- Pale trim panel on the white chest of a small robot, from just above the waist to the neck.
- Datum: waist axis at the top of the pelvis, 0.4 mm below the torso's foot. The chest's surface lies 26.5 mm forward at 5 mm up, 27.3 at 36, 25.8 at 58 and 15 at 70.4, where it curves back to the neck.
- The shell below will be recessed to suit, by at most 1.5 mm. The field is 38 mm wide low down and 41 at the neck.
- The neck is 23 mm across and turns.
- The chest ends at the shoulder line, level with the waist axis from front to back. There a second pale panel begins, on the nape.
- A button bezel, 16.3 mm wide and 18 high with a pointed top, passes through. Its lowest point is 33.9 mm up, and its front face stands 27.5 mm forward.
- A light sensor looks out through a 1.6 mm hole, 30.8 mm up in the middle.
- Handled by children; no structural load. 30,000 a year.

A second colour with a crisp edge comes most simply from a separate moulding, here PC-ABS, 1.2 mm thick and bonded into the recess. The shell behind it carries the load, so the panel needs no ribs or screws. Its outside continues the chest's surface.

The bezel's flat front stands slightly proud of the curved chest. The panel therefore swells toward it on a shallow slope and meets its rim at 27.5 mm, which leaves no step for a fingernail. The opening follows the bezel with 0.04 mm for the bond.

At the top the panel runs up to the shoulder line and stops 0.1 mm short of it, which leaves room for the remains of a gate between it and the nape panel. A half-round cut-out of 23.6 mm lets the neck turn with 0.3 mm around it. The sensor's 1.6 mm hole goes straight through.

CAD program (CadQuery, mm):

```python
"""Chest panel. It swells up to the rim of the bezel."""

import math
import cadquery as cq

DRAFT = 0.6
GAP = 0.4
BOND = 0.04
VESTIGE = 0.1  # room for what is left of a gate


def tan(angle):
    return math.tan(math.radians(angle))


def outline(corners, y, inset=0.0):
    """A closed wire at y through corners (x, z, radius), listed counter-clockwise, with every side moved in by inset."""
    spots, ends = [cq.Vector(c[0], c[1]) for c in corners], []
    for k, spot in enumerate(spots):
        before, after = (spot - spots[k - 1]).normalized(), (spots[(k + 1) % len(spots)] - spot).normalized()
        turn = math.atan2(before.cross(after).z, before.dot(after))
        inward, hand = cq.Vector(-before.y - after.y, before.x + after.x).normalized(), math.copysign(1, turn)
        spot = spot + inward * (inset / math.cos(turn / 2))
        if len(corners[k]) > 2:
            radius = corners[k][2] - hand * inset
            leg, rise = radius * math.tan(abs(turn) / 2), radius * (1 / math.cos(turn / 2) - 1)
            ends.append((spot - before * leg, spot + inward * (hand * rise), spot + after * leg))
        else:
            ends.append((spot,))
    last = ends[-1][-1]
    path = cq.Workplane("XZ", origin=(0, y, 0)).moveTo(last.x, last.y)
    for start, *arc in ends:
        path = path.lineTo(start.x, start.y)
        if arc:
            path = path.threePointArc(*arc)
    return path.close()


def spaced(points, count):
    """count points at even steps along a run of points, each a list whose first three numbers give its place."""
    run = [0]
    for a, b in zip(points, points[1:]):
        run.append(run[-1] + math.dist(a[:3], b[:3]))
    found = []
    for k in range(count):
        s = run[-1] * k / (count - 1)
        i = min(sum(r <= s for r in run), len(run) - 1)
        share = (s - run[i - 1]) / (run[i] - run[i - 1])
        found.append([a + (b - a) * share for a, b in zip(points[i - 1], points[i])])
    return found


def half_round(fullness, count):
    """Half of a unit outline from +x to -x; a fullness of 2 is a circle, 6 nearly a square."""
    points = []
    for angle in range(181):
        x, y = math.cos(math.radians(angle)), math.sin(math.radians(angle))
        size = (abs(x) ** fullness + abs(y) ** fullness) ** (1 / fullness)
        points.append([x / size, y / size, 0])
    return spaced(points, count)


def skin(rows, inside, taper):
    """The front half of a smooth solid along z, guided by rows (z, half width, front, fullness), with its surface moved in by inside.
    It narrows by taper as its draft."""
    levels, steps, past = 26, 25, 0.6
    for _ in range(4):
        rows = [rows[0], *([a + (b - a) * t for a, b in zip(p, q)] for p, q in zip(rows, rows[1:]) for t in (0.25, 0.75)), rows[-1]]
    rings = []
    for z, half, front, fullness in rows[:-1:2] + rows[-1:]:
        arc = half_round(round(fullness, 2), steps)
        rings.append([cq.Vector(-half * u, past - (front + past) * v, z) for u, v, _ in arc])
    low, high, meridians = rows[0][0] + inside, rows[-1][0] - inside, []
    for j in range(steps):
        before, after = max(j - 1, 0), min(j + 1, steps - 1)
        line = []
        for i, ring in enumerate(rings):
            outward = (ring[after] - ring[before]).cross(rings[min(i + 1, len(rings) - 1)][j] - rings[max(i - 1, 0)][j]).normalized()
            line.append(list((ring[j] - outward * inside).toTuple()))
        first = max([0, *(i for i, p in enumerate(line) if p[2] <= low)])
        last = min([len(line) - 1, *(i for i, p in enumerate(line) if p[2] >= high)])
        line = line[first:last + 1]
        for end, near, level in ((0, 1, low), (-1, -2, high)):
            share = min((level - line[near][2]) / (line[end][2] - line[near][2]), 1)
            line[end] = [*(b + (a - b) * max(share, 0.01) for a, b in zip(line[end][:2], line[near][:2])), level]
        meridians.append(spaced(line, levels))
    middle, height, width = (rows[0][0] + rows[-1][0]) / 2, (rows[-1][0] - rows[0][0]) / 2 - inside, max(r[1] for r in rows)
    wires = []
    for ring in zip(*meridians):
        ring = [(x, past if k in (0, steps - 1) else y, z) for k, (x, y, z) in enumerate(ring)]
        ring = [cq.Vector(x * (1 + y * tan(taper) / width), y, z + y * tan(taper) * ((z - middle) / height) ** 9) for x, y, z in ring]
        wires.append(cq.Wire.assembleEdges([cq.Edge.makeSpline(ring, parameters=list(range(steps))), cq.Edge.makeLine(ring[-1], ring[0])]))
    behind = cq.Workplane("XY").box(400, 5, 400, centered=(True, False, True))
    return cq.Workplane(obj=cq.Solid.makeLoft(wires)).cut(behind)


NECK_D = 23
TORSO = [(GAP, 38.4, 26.5, 3.3), (4.8, 38.4, 26.5, 3.3), (7, 35, 26.6, 3.9), (10, 32.5, 26.8, 4.6), (18, 32.4, 27, 4.6), (36, 32.4, 27.3, 4.6), (50, 32.4, 27, 4.5), (58, 32.4, 25.8, 4.3),
         (64.5, 32.3, 23.3, 4.2), (68.6, 29, 19.5, 3.8), (70.7, 21.5, 15, 3.2), (71.4, 11, 9, 2.5)]
BUTTON_Z = 42
LIGHT_HOLE_Z = 30.8
PANEL = [(0, 5.9, 150), (19, 7.2, 8), (19.6, 64, 30), (21.3, 76), (-21.3, 76), (-19.6, 64, 30), (-19, 7.2, 8)]
PANEL_THICK = 1.2
BEZEL = [(8.15, BUTTON_Z - 8.1, 8.1), (8.15, BUTTON_Z + 4.3, 8.1), (0, BUTTON_Z + 11.3, 4), (-8.15, BUTTON_Z + 4.3, 8.1), (-8.15, BUTTON_Z - 8.1, 8.1)]
BEZEL_Y = -27.5

panel = (
    skin(TORSO, 0, DRAFT)
    .intersect(outline(PANEL, 1).extrude(36))
    .cut(skin(TORSO, PANEL_THICK, DRAFT))
    .cut(cq.Workplane("XY", origin=(0, -VESTIGE, 60)).box(60, 2 + VESTIGE, 15, centered=(True, False, False)))
    .cut(cq.Workplane("XY", origin=(0, 0, 64)).circle((NECK_D + 0.6) / 2).extrude(11))
)

# the swelling round the bezel
swell = cq.Solid.makeLoft(
    [outline(BEZEL, BEZEL_Y, -0.5).val(), outline(BEZEL, BEZEL_Y + 1.6, -0.5 - 1.6 * tan(68)).val()],
    True,
)
panel = panel.union(cq.Workplane(obj=swell).cut(skin(TORSO, PANEL_THICK / 2, DRAFT)))

# openings for the bezel and the light
panel = (
    panel
    .cut(outline(BEZEL, -20, -BOND).extrude(10))
    .cut(cq.Workplane("XZ", origin=(0, -20, LIGHT_HOLE_Z)).circle(1.6 / 2).extrude(10))
)

result = panel
```
